- Joins a welding torch's insulated clamp to the hub of a swinging shaft, and lets the welder set tilt and lead.
- Datum: where shaft and torch axes cross; x along the shaft, z up the torch, y square to both, mm.
- Hub: end face 18 mm across at x -37.5, with an M6 thread on the axis; screw head 11.6 mm across. A 5 mm pin stands 4 mm out at radius 14, at 25 degrees from y toward z when the tilt is 30.
- Tilt 0 to 45 degrees, stopped by that pin; more tilt turns the clamp from y toward z.
- Clamp: 24 mm high, 54 wide, on a 3 mm insulator with its back at y -22; two M6 screws at x ±13 in 9 mm bushes with 20 mm flanges. Lead ±5 degrees.
- The live clamp must stay 6 mm from the hub's screw.
- Load: 1.5 kg, 100 mm down the torch.
- Spatter. 1,500 a year.

Two faces square to each other do the job, so this is one bent piece of 4 mm steel: a leg on the hub and a flange behind the clamp. Friction under the M6 screw holds the tilt. The load makes 1.5 N m; at a 6 mm friction radius and 0.15 that asks for 1.7 kN, which an M6 gives easily.

The leg runs down the torch, so that the clamp's middle lies 26 mm below the shaft. Half the clamp and the radius of the screw head take 12 and 5.8 mm, which leaves about 8 mm of air. At 5 degrees of lead the clamp turns about the bush at x -13 and its near top corner rises 1.2 mm; about 7 mm then remain, still more than the 6 asked.

A curved slot at radius 14 lets the pin travel 45 degrees and stops it at both ends. In the flange, one bush sits in a round hole, and the other moves in an arc of 26 mm radius that gives the 5 degrees each way. The blank is laser-cut, bent once and zinc plated.

CAD program (CadQuery, mm):

```python
"""Clamp seat. About the shaft; its leg reaches down the torch to the flange that carries the jaws."""

import math
import cadquery as cq

CLEARANCE_HOLE = {3: 3.4, 4: 4.5, 5: 5.5, 6: 6.6, 8: 8.5}
SLOT_PLAY = 0.4
WORK_ANGLE, WORK_RANGE, LEAD_RANGE = 30, (0, 45), 5
CLAMP_HUB_X = (-56.5, -44.5, -37.5)
CLAMP_DROP = 26  # the jaws stand this far down the torch: 8 clear of the earthed work angle screw (7 at full lead), and the torch slides 30 further out for a fillet
WORK_STOP_R = 14
WORK_STOP_PIN = 5
BUSH_D = 9
SEAT_T, SEAT_H, SEAT_END, INSULATOR_T = 4, 26, 25, 3
JAW_BACK = 19
CLAMP_SCREW_X = 13


def arc_slot(workplane, centre, radius, start, end, pin):
    """A slot with play at its sides, whose ends stop the pin at both angles."""
    short = math.degrees(SLOT_PLAY / 2 / radius)
    start, end = start + short, end - short
    half = (pin + SLOT_PLAY) / 2

    def polar(r, angle, ahead=0):
        a = math.radians(angle)
        return (centre[0] + r * math.cos(a) - ahead * math.sin(a),
                centre[1] + r * math.sin(a) + ahead * math.cos(a))

    middle = (start + end) / 2
    return (
        workplane.moveTo(*polar(radius + half, start))
        .threePointArc(polar(radius + half, middle), polar(radius + half, end))
        .threePointArc(polar(radius, end, half), polar(radius - half, end))
        .threePointArc(polar(radius - half, middle), polar(radius - half, start))
        .threePointArc(polar(radius, start, -half), polar(radius + half, start))
        .close()
    )


SEAT_Y = -JAW_BACK - INSULATOR_T
WORK_STOP_AT = 25  # where the stop pin stands round the hub

x, y, low, high, top = CLAMP_HUB_X[2], SEAT_Y - SEAT_T, -CLAMP_DROP - SEAT_H / 2, SEAT_H / 2 - CLAMP_DROP, 18

# The bent sheet
seat = (
    cq.Workplane("XY", origin=(0, 0, low))
    .polyline([(x, 20), (x, y), (SEAT_END, y), (SEAT_END, SEAT_Y), (x + SEAT_T, SEAT_Y), (x + SEAT_T, 20)])
    .close()
    .extrude(top - low)
    .edges("|Z and <X and <Y")
    .fillet(2 * SEAT_T)
    .edges("|Z")
    .edges(cq.selectors.NearestToPointSelector((x + SEAT_T, SEAT_Y, (low + top) / 2)))
    .fillet(SEAT_T)
)

# Its outline from the side
side = (
    cq.Workplane("YZ")
    .polyline([(-40, low), (-8, low), (20, -6), (20, top), (-12, top), (-12, high), (-40, high)])
    .close()
    .extrude(50, both=True)
    .edges("|X")
    .filter(lambda e: e.Center().y > -10 or e.Center().z > top - 1)
    .fillet(8)
    .edges("|X")
    .edges(cq.selectors.NearestToPointSelector((0, -12, high)))
    .fillet(4)
)
seat = seat.intersect(side)

# Shaft screw and work angle stop
hub_face = cq.Workplane("YZ", origin=(x, 0, 0))
seat = seat.cut(hub_face.circle(CLEARANCE_HOLE[6] / 2).extrude(SEAT_T))
seat = seat.cut(
    arc_slot(cq.Workplane("YZ", origin=(-50, 0, 0)), (0, 0), WORK_STOP_R,
             WORK_STOP_AT + WORK_ANGLE - WORK_RANGE[1], WORK_STOP_AT + WORK_ANGLE - WORK_RANGE[0], WORK_STOP_PIN)
    .extrude(30)
)

# Jaw pivot and lead angle slot
seat = seat.cut(
    cq.Workplane("XZ", origin=(0, SEAT_Y, 0))
    .center(-CLAMP_SCREW_X, -CLAMP_DROP)
    .circle((BUSH_D + 0.3) / 2)
    .extrude(SEAT_T)
)
seat = seat.cut(
    arc_slot(cq.Workplane("XZ", origin=(0, SEAT_Y, 0)), (-CLAMP_SCREW_X, -CLAMP_DROP), 2 * CLAMP_SCREW_X,
             -LEAD_RANGE, LEAD_RANGE, BUSH_D)
    .extrude(SEAT_Y + 40)
)

result = seat
```
